The head of a sheet feeder rides on two rails. This beam joins the two carriages of one rail to the head's side plates and its drive. Heights are from the top of the shoes on the carriages, distances from the head's middle.

- Shoes: from 230 to 340 mm each way, with 9 mm holes at 245 and 275 mm.
- Side plates: inner faces at 320 mm each way. Each has 11 mm holes at heights 13, 62 and 87 mm, and an 8 mm dowel hole at 37 mm.
- Drive plate: 140 mm wide, underside at height 21 mm, with 9 mm holes 50 mm each way and an 8 mm dowel hole in the middle.
- Rail top: 30 mm below the shoes' top. The carriages begin at 228 mm.
- Load: 1,770 N down at each side plate, with the carriage's middle at 270 mm; up to 10 kN along the beam from the drive plate at an end stop.
- Oil mist. 120 a year.

Three neighbours have to stand square to each other on this one piece: shoes, side plates and drive plate. So it is cut by laser from S235 plate with stock all round, and the whole outline is milled in one set-up.

The 25 mm thickness leaves 7.5 mm beside each M10 thread in the ends. The ends are 100 mm high, to take three screws and a dowel. Between the carriages the underside drops 22 mm below the shoes' top, 8 mm clear of the rail, which makes the middle 43 mm deep.

Each side plate's middle stands 57.5 mm outside its carriage's middle, so the beam bends with 1,770 x 0.0575 = 102 N m. Even across a tapped hole that is about 18 MPa.

Dowels at the ends and in the seat fix the position. The end-stop push enters at the seat, through its dowel and two screws, and leaves through the end faces and their screws. Four 6.6 mm holes hold the blank on the machine.

The model, in FreeCAD:

```python
"""Saddle girder. Lies flat: its x runs along the rail from the head's middle, its y is the height over the floor, with the shoes' top at y = 622. Its soles, ends and seat are milled in one set-up."""

import FreeCAD as App
import Part
from FreeCAD import Vector

SIDES = (-1, 1)
UP = Vector(0, 0, 1)
BACK = Vector(0, 1, 0)
FRONT = Vector(0, -1, 0)
PITCH = {3: 0.5, 4: 0.7, 5: 0.8, 6: 1, 8: 1.25, 10: 1.5, 12: 1, 16: 1.5, 20: 1, 25: 1.5}  # fine threads from M12 on
CLEAR = {3: 3.2, 4: 4.5, 5: 5.5, 6: 6.6, 8: 9, 10: 11, 12: 12.5, 16: 16.4, 20: 20.4, 22: 22.4, 25: 25.4}
PIN_FIT = 0.02  # holes that grip a dowel are reamed so much under size
BENCH_H = 560
DECK_Z = 520
PAD_T = 12
BED_T = 2
RAIL_X = 335
BLOCK_H = 36
BLOCK_Y = 270
SEAT_T = 8
RAIL_Z = BENCH_H + SEAT_T + BED_T
HOUSING_AXIS = 64
DOWEL_D, DOWEL_L = 8, 24
SCREW_Z = DECK_Z + PAD_T + BED_T + HOUSING_AXIS
INNER_Y = 320  # half the width between the side plates
SHOE_T = 16
SOLE_SCREW_YS = (-25, 5)  # up through a shoe into its girder
NUT_BLOCK_UP = 45
NUT_PLATE_BOLTS = (2 * RAIL_X, 100)
SHOE_Z = RAIL_Z + BLOCK_H
SADDLE_Z = SHOE_Z + SHOE_T
NUT_PLATE_Z = SCREW_Z + NUT_BLOCK_UP
GIRDER_T, GIRDER_TOP, GIRDER_R = 25, 722, 10
GIRDER_HALF = [(195, 600), (217, SADDLE_Z), (INNER_Y, SADDLE_Z), (INNER_Y, GIRDER_TOP), (290, GIRDER_TOP), (200, 660), (95, NUT_PLATE_Z)]
GIRDER_SCREW_ZS, GIRDER_DOWEL_Z = (635, 684, 709), 659
GIRDER_HOLDS = [(s * y, z) for s in SIDES for y, z in ((130, 623), (260, 672))]  # hold it on the machine


def at(shape, x, y, z, axis=UP):
    """A copy of the shape at its place, with its own z along axis."""
    place = App.Placement(Vector(x, y, z), App.Rotation(UP, axis))
    return shape.transformed(place.toMatrix())


def tapped(m, depth):
    """A blind tapped hole down from z = 0, with the tap drill three pitches deeper."""
    core, floor = (m - PITCH[m]) / 2, depth + 3 * PITCH[m]
    thread = Part.makeCylinder(m / 2, depth, Vector(0, 0, -depth))
    drill = Part.makeCylinder(core, floor - depth, Vector(0, 0, -floor))
    tip = Part.makeCone(0, core, 0.6 * core, Vector(0, 0, -floor - 0.6 * core))
    return thread.multiFuse([drill, tip])


def dowel_hole():
    """A blind hole down from z = 0 that grips half a dowel."""
    r, floor = (DOWEL_D - PIN_FIT) / 2, DOWEL_L / 2 + 3
    tip = Part.makeCone(0, r, 0.6 * r, Vector(0, 0, -floor - 0.6 * r))
    return Part.makeCylinder(r, floor, Vector(0, 0, -floor)).fuse(tip)


def girder_blank():
    points = GIRDER_HALF + [(-y, z) for y, z in GIRDER_HALF[::-1]]
    outline = Part.makePolygon([Vector(y, z, 0) for y, z in points + points[:1]])
    blank = Part.Face(outline).extrude(Vector(0, 0, GIRDER_T))
    corners = [e for e in blank.Edges if e.BoundBox.ZLength > GIRDER_T / 2 and abs(e.CenterOfMass.x) < INNER_Y - 1]
    return blank.makeFillet(GIRDER_R, corners)


middle = GIRDER_T / 2
end_screw, screw, dowel = tapped(10, 23), tapped(8, 20), dowel_hole()
holes = [at(end_screw, s * INNER_Y, z, middle, Vector(s, 0, 0)) for s in SIDES for z in GIRDER_SCREW_ZS]
holes += [at(screw, s * (BLOCK_Y + y), SADDLE_Z, middle, FRONT) for s in SIDES for y in SOLE_SCREW_YS]
holes += [at(screw, s * NUT_PLATE_BOLTS[1] / 2, NUT_PLATE_Z, middle, BACK) for s in SIDES]
holes += [at(dowel, s * INNER_Y, GIRDER_DOWEL_Z, middle, Vector(s, 0, 0)) for s in SIDES]
holes.append(at(dowel, 0, NUT_PLATE_Z, middle, BACK))
holes += [Part.makeCylinder(CLEAR[6] / 2, GIRDER_T + 2, Vector(x, y, -1)) for x, y in GIRDER_HOLDS]

result = girder_blank().cut(holes)
Part.show(result)
```
